Main beam of a lifting arm's forearm, turning about an upright elbow axis. Datum: that axis, x forwards along the beam's centreline.

- Rear end at x = -105, closed by a cap.
- At x = 1,085 a tube of the same section continues, dropping at 35°.
- A round foot, 190 mm across, is welded beneath at x = 0. Its screw heads leave 105 mm between them, which must also hold a 6.35 mm stiffening plate on each side of the beam.
- Those plates reach x = 270.
- A 24 mm hose sleeve enters from below at x = 360, slanting forwards, in a rubber grommet with a 3 mm rim.
- Bending: 3.6 kN m at the elbow, 2.6 at the sleeve. Twist: 0.5 kN m.
- Indoors, dusty. 60 a year.

The hose entry sits in the wall that bending compresses, so the hole decides the stress here. I choose box tube of 76.2 x 101.6 x 3.2 mm, standing on edge. With its stiffeners it is 89 mm wide and fits between the screw heads.

A sleeve on a slant needs length but not width. A slot of 60 x 32 mm along the tube passes it, grommet included. The section left has a modulus of about 23,200 mm³, and 2.6 kN m gives 112 MPa. A round 50 mm hole would leave 18,800 mm³ and 138 MPa. S355 suits either, but the slot keeps more in hand. The closed section also takes the twist easily.

The rear end is sawn square. The front is mitred at 17.5°, half of the 35° bend, so that both tubes meet with equal outlines. The upper side is the longer one. The slot is milled.

The model, in build123d:

```python
"""Forearm tube. Here x counts from its rear end, so the elbow axis stands at x = 105."""

from math import cos, radians, sin
from build123d import *

TUBE_HEIGHT = 101.6
TUBE_WIDTH = 76.2
TUBE_WALL = 3.2
FOREARM_LENGTH, FOREARM_REAR, CRANK_ANGLE, CRANK_RUN = 1175, -105, 35, 90
SLEEVE_HOLE = 50
SLEEVE_IN_X = 360
SLEEVE_SLOT = (60, 32)  # the sleeve enters by a slot along the forearm, which spares its loaded lower wall
CRANK_X = FOREARM_LENGTH - CRANK_RUN
MITRES = (CRANK_ANGLE / 2, (90 - CRANK_ANGLE) / 2)
DOWN = (Align.CENTER, Align.CENTER, Align.MAX)


def seat(origin, z_dir=(0, 0, 1), x_dir=None):
    """A place, by its origin and the ways of its z and x."""
    return Location(Plane(origin, x_dir=x_dir, z_dir=z_dir))


def on_face(points, z, way=1):
    """Places on a level face that looks up (1) or down (-1)."""
    return [seat((x, y, z), (0, 0, way), (1, 0, 0)) for x, y in points]


def drill(places, diameter, deep):
    with Locations(*places):
        Cylinder(diameter / 2, deep, align=DOWN, mode=Mode.SUBTRACT)


def box_section(width, height, wall):
    RectangleRounded(width, height, 2 * wall)
    RectangleRounded(width - 2 * wall, height - 2 * wall, wall, mode=Mode.SUBTRACT)


length = CRANK_X - FOREARM_REAR
start = 0
end = MITRES[0]
hole_x = None
slot_x = SLEEVE_IN_X - FOREARM_REAR

with BuildPart() as tube:
    with BuildSketch(Plane.YZ.offset(-TUBE_HEIGHT)):
        box_section(TUBE_WIDTH, TUBE_HEIGHT, TUBE_WALL)
    extrude(amount=length + 2 * TUBE_HEIGHT)
    split(bisect_by=Plane((0, 0, 0), z_dir=(cos(radians(start)), 0, sin(radians(start)))))
    split(bisect_by=Plane((length, 0, 0), z_dir=(-cos(radians(end)), 0, sin(radians(end)))))
    if hole_x:
        drill(on_face([(hole_x, 0)], TUBE_HEIGHT / 2), SLEEVE_HOLE, 2 * TUBE_WALL)
    if slot_x:
        with BuildSketch(Plane((slot_x, 0, -TUBE_HEIGHT / 2))):
            SlotOverall(*SLEEVE_SLOT)
        extrude(amount=2 * TUBE_WALL, mode=Mode.SUBTRACT)

result = tube.part
```
